Hold down a 410 g battery pack on the floor tray of a small robot cart. The pack is 47 mm long, 138 mm wide and 38 mm high, and rests on a 6 mm foam pad that should be squeezed by 2 mm. The tray has two M3 nuts on the pack's centre line, 34.5 mm ahead of and behind its middle. Other parts leave 43 mm free on the tray in front of that middle, but the wall of a splash hood crosses this room 28 mm ahead of the middle. A notch in the wall, 72 mm wide and 1.9 mm high above the tray, lets a flat foot through. The tray drops out from under the hood before the pack is changed. Plugs stand out of the pack's front face from 39 mm to one side of the centre line. The pack must not slide out in any direction when the cart is carried or knocked; allow 40 N. It has to come out with a screwdriver alone. Yearly need: 20.

The pack can leave upwards, lengthwise or sideways, and I want one piece to stop all three. A hat-shaped strap of 1.5 mm 5052 sheet goes over it, cut by laser and bent. This alloy takes tight bends without cracking.

The inside height is 42 mm: 38 for the pack and 4 for the squeezed pad. Its legs stand half a millimetre off the pack's front and back. The feet are 16 mm long and end 41.5 mm from the middle, inside the free room, with one 3.4 mm hole each. The front foot passes through the hood's notch with 0.4 mm above it and 1 mm at each side.

The strap is 70 mm wide, which keeps it 4 mm away from the plugs. To stop the pack sliding sideways, a 24 mm wide tongue runs out from each side of the top and hooks 12 mm down over the pack's end. With 40 N at its tip, the tongue bends with 480 N mm over 24 x 1.5² / 6 = 9 mm³, so 53 MPa, well below yield.

The part in build123d (millimetres):

```python
"""Battery strap. Presses the pack onto its pad; a tongue hooks over each end."""

from build123d import *

CLEAR = {2.5: 2.9, 3: 3.4, 4: 4.5, 5: 5.5}
BATTERY = (47, 138, 38)
PAD_T, PAD_SQUEEZE = 6, 2
STRAP_T, STRAP_W, STRAP_GAP, STRAP_FOOT, TONGUE_W, TONGUE_DROP = 1.5, 70, 0.5, 16, 24, 12
STRAP_HOLE_X = BATTERY[0] / 2 + 11
HIGH = (Align.CENTER, Align.CENTER, Align.MAX)


def outline(*corners):
    """A face with the corners (x, y), or (x, y, radius) where they are round."""
    face = Face(Wire.make_polygon([c[:2] for c in corners]))
    for x, y, *radius in corners:
        if radius:
            face = face.fillet_2d(radius[0], [face.vertices().sort_by_distance((x, y, 0))[0]])
    return face if face.normal_at().Z > 0 else -face


def holes(plane, points, d, depth=500):
    """Holes in the part at hand, sunk from the plane."""
    with Locations(plane), Locations(*points):
        Cylinder(d / 2, depth, align=HIGH, mode=Mode.SUBTRACT)


STRAP_H, TONGUE_Y = BATTERY[2] + PAD_T - PAD_SQUEEZE, BATTERY[1] / 2 + STRAP_GAP  # inside
STRAP_HAT = (BATTERY[0] / 2 + STRAP_GAP, STRAP_H, STRAP_T, STRAP_FOOT)


def hat_section(half, high, thick, foot):
    """Sheet bent to a hat, at a radius of its thickness; half and high are inside sizes."""
    outer, toe = half + thick, half + thick + foot
    right = [(half, high, thick), (half, 0, 2 * thick), (toe, 0), (toe, thick), (outer, thick, thick), (outer, high + thick, 2 * thick)]
    return outline(*right, *[(-x, y, *r) for x, y, *r in right[::-1]])


top, end, tip = STRAP_H + STRAP_T, TONGUE_Y + STRAP_T, STRAP_H - TONGUE_DROP
with BuildPart() as strap:
    extrude(Plane.XZ * hat_section(*STRAP_HAT), STRAP_W / 2, both=True)
    with BuildSketch(Plane.YZ):
        add(outline((0, STRAP_H), (TONGUE_Y, STRAP_H, STRAP_T), (TONGUE_Y, tip), (end, tip), (end, top, 2 * STRAP_T), (0, top)))
        mirror(about=Plane.YZ)
    extrude(amount=TONGUE_W / 2, both=True)
    holes(Plane.XY.offset(STRAP_T), [(-STRAP_HOLE_X, 0), (STRAP_HOLE_X, 0)], CLEAR[3])

result = strap.part
```
